- Closes one hook of a key clip. Pushed inward by a finger, it springs back.
- Datum: pivot axis; X along the heel, Y outward, gate shut.
- Pivot: 1.5 mm pin. The heel turns in a 4.8 mm slot; its back wall passes 2.6 mm behind the pivot, leaning 20° back. At 32° open, the slot's floor lies 2.4 mm below the pivot, parallel to X.
- The hook's nose ends in a step whose underside runs from (23.7, -3.8) to (27.3, -5.9). A bead of 0.9 mm radius stands 0.6 mm out of it.
- A coil spring lies inside the gate: 2.8 mm across, 12.5 mm long when shut, rear end 5.5 mm ahead of the pivot. Its 1.5 mm plunger leaves downward to (0.3, -3.3), rocking in the XY plane.
- Load: 50 N on the tip when open.
- Worn outdoors and handled daily.
- 400,000 a year, two per clip.

A curved bar with a deep hole, a slit and a stepped end is cheapest as a zinc die casting at 400,000 a year. The holes are finished by drilling, and the gate is polished and chromed over copper and nickel.

The heel is 4.6 mm thick and runs with 0.1 mm a side in its slot. Its underside is flat, 2.4 mm below the pivot, so it lands on the slot's floor as the stop. Left square, its lower back corner would be 2.9 mm from the pivot and hit the wall at 2.6 mm, so it is rounded to 3.5 mm.

The bar is 5 x 4.6 mm with rounded edges, straight for 8 mm and then curved to 35 mm radius to meet the nose. The 3 mm spring hole reaches 18 mm past the pivot. Bored level, it would break out of the curved top, so it dips 4°. The thinnest wall is about 0.55 mm. A 1.8 mm slit lets the plunger rock.

The tip laps under the nose, and a groove of 1 mm radius takes the bead with 0.1 mm play.

The part in CadQuery (millimetres):

```python
"""Gate."""

from math import cos, radians, tan
import cadquery as cq

SLIDE_DRAFT = 1
PIVOT = cq.Vector(12.7, 16.2)
GATE_LEAN = 20
GATE = cq.Location(PIVOT, cq.Vector(0, 0, 1), -GATE_LEAN)
GATE_W, GATE_T, GATE_STRAIGHT, GATE_R, GATE_ARC = 5, 4.6, 8, 35, 36
BAR_R, HEEL_EDGE_R, HEEL_CORNER_R, HEEL_FRONT, HEEL_BLEND = 2.2, 0.3, 0.4, 1.9, 0.9
LAP, LAP_GAP = [(34.8, 7.6), (33.6, 4.7), (36.2, 1.5), (34.7, -1.4)], 0.4  # stepped joint, outside to inside
HEEL_BACK = 2.4
HEEL_UNDER = 2.4
KNUCKLE_R = 3.5
STOP_END = 4.1
PIN_HOLE = 1.6
BEAD_R, BEAD_H, BEAD_PLAY = 0.9, 0.6, 0.1
SPRING_HOLE, SPRING_FLOOR, SPRING_RISE, SPRING_DIP = 3, 18, 0.2, 4  # the hole dips to follow the curved bar
SLIT_W = 1.8
SLIT_R = 0.8
SLIT_END = [(5.2, -3), (7.2, 0)]
BORE = cq.Location(cq.Vector(0, SPRING_RISE, 0), cq.Vector(0, 0, 1), -SPRING_DIP)
BLOCK_H = 6


def past_lap(reach=8):
    """What lies on the nose's side of the stepped joint, with the end gap and the bead's play."""
    along = (cq.Vector(*LAP[2]) - cq.Vector(*LAP[1])).normalized()
    outward = cq.Vector(0, 0, 1).cross(along)
    steps = [cq.Vector(*p) - along * (LAP_GAP / 2) for p in LAP]
    bead_start = steps[1] + along * (LAP_GAP / 2) + outward * (BEAD_R - BEAD_H)
    bead = (
        cq.Workplane(cq.Plane(origin=bead_start, xDir=(0, 0, 1), normal=along))
        .circle(BEAD_R + BEAD_PLAY)
        .extrude(reach)
    )
    return (
        cq.Workplane("XY", origin=(0, 0, -BLOCK_H / 2))
        .polyline([(p.x, p.y) for p in (*steps, steps[-1] + along * reach, steps[0] + along * reach)])
        .close()
        .extrude(BLOCK_H)
        .union(bead)
    )


def bar_section(along, wide, under, over):
    """The bar's outline at a distance from the pivot, with its own corner radii below and above."""
    top, half = GATE_W / 2, GATE_T / 2
    low = top - wide
    return (
        cq.Workplane("YZ", origin=(along, 0, 0))
        .moveTo(low + under, -half)
        .lineTo(top - over, -half)
        .tangentArcPoint((top, -half + over), relative=False)
        .lineTo(top, half - over)
        .tangentArcPoint((top - over, half), relative=False)
        .lineTo(low + under, half)
        .tangentArcPoint((low, half - under), relative=False)
        .lineTo(low, -half + under)
        .tangentArcPoint((low + under, -half), relative=False)
        .close()
    )


def gate_form():
    """The outside of the gate: a square heel, a bar that blends to round, and the stepped tip."""
    side = GATE_W / 2
    back = [(-HEEL_BACK / cos(radians(GATE_LEAN)) - y * tan(radians(GATE_LEAN)), y) for y in (side, -HEEL_UNDER)]
    heel = (
        cq.Workplane("XY", origin=(0, 0, -GATE_T / 2))
        .polyline([*back, (HEEL_FRONT, -HEEL_UNDER), (HEEL_FRONT, side)])
        .close()
        .extrude(GATE_T)
    )
    for corner, radius in zip(back, (HEEL_CORNER_R, KNUCKLE_R)):
        heel = heel.edges(cq.selectors.NearestToPointSelector((*corner, 0))).fillet(radius)
    heel = heel.faces("|Z").edges("not >X").fillet(HEEL_EDGE_R)

    # The underside stays flat as far as it bears on the slot's floor, and then blends evenly into the bar
    flat, full = (side + HEEL_UNDER, HEEL_EDGE_R), (GATE_W, BAR_R)
    sections = [
        bar_section(HEEL_FRONT, *flat, HEEL_EDGE_R),
        bar_section(HEEL_FRONT + HEEL_BLEND, *flat, BAR_R),
        bar_section(STOP_END, *flat, BAR_R),
        bar_section(GATE_STRAIGHT, *full, BAR_R),
    ]
    straight = cq.Solid.makeLoft([section.val() for section in sections], True)
    curved = sections[-1].revolve(GATE_ARC, (-GATE_R, 0), (-GATE_R, -1))
    return (
        heel.union(cq.Workplane(obj=straight))
        .union(curved)
        .cut(cq.Workplane(obj=past_lap().val().moved(GATE.inverse)))
    )


def heel_slit(reach=4):
    """The slit under the spring hole, in which the plunger rocks."""
    near, far = [
        (x, SLIT_W / 2 + (SLIT_END[0][0] - x) * tan(radians(SLIDE_DRAFT))) for x in (-2 * reach, 2 * reach)
    ]
    wedge = (
        cq.Workplane("XZ", origin=(0, reach, 0))
        .polyline([near, far, (far[0], -far[1]), (near[0], -near[1])])
        .close()
        .extrude(2 * reach)
    )
    slit = (
        cq.Workplane("XY", origin=(0, 0, -SLIT_W))
        .polyline([*SLIT_END, (-reach, SLIT_END[-1][1]), (-reach, SLIT_END[0][1])])
        .close()
        .extrude(2 * SLIT_W)
        .intersect(wedge)
        .faces(">X")
        .edges("not |Z")
        .fillet(SLIT_R)
    )
    return cq.Workplane(obj=slit.val().moved(BORE))


pin_hole = cq.Workplane("XY", origin=(0, 0, -GATE_T)).circle(PIN_HOLE / 2).extrude(2 * GATE_T)
spring_hole = cq.Workplane("YZ").circle(SPRING_HOLE / 2).extrude(SPRING_FLOOR, both=True)

result = (
    gate_form()
    .cut(heel_slit())
    .cut(pin_hole)
    .cut(cq.Workplane(obj=spring_hole.val().moved(BORE)))
)
```
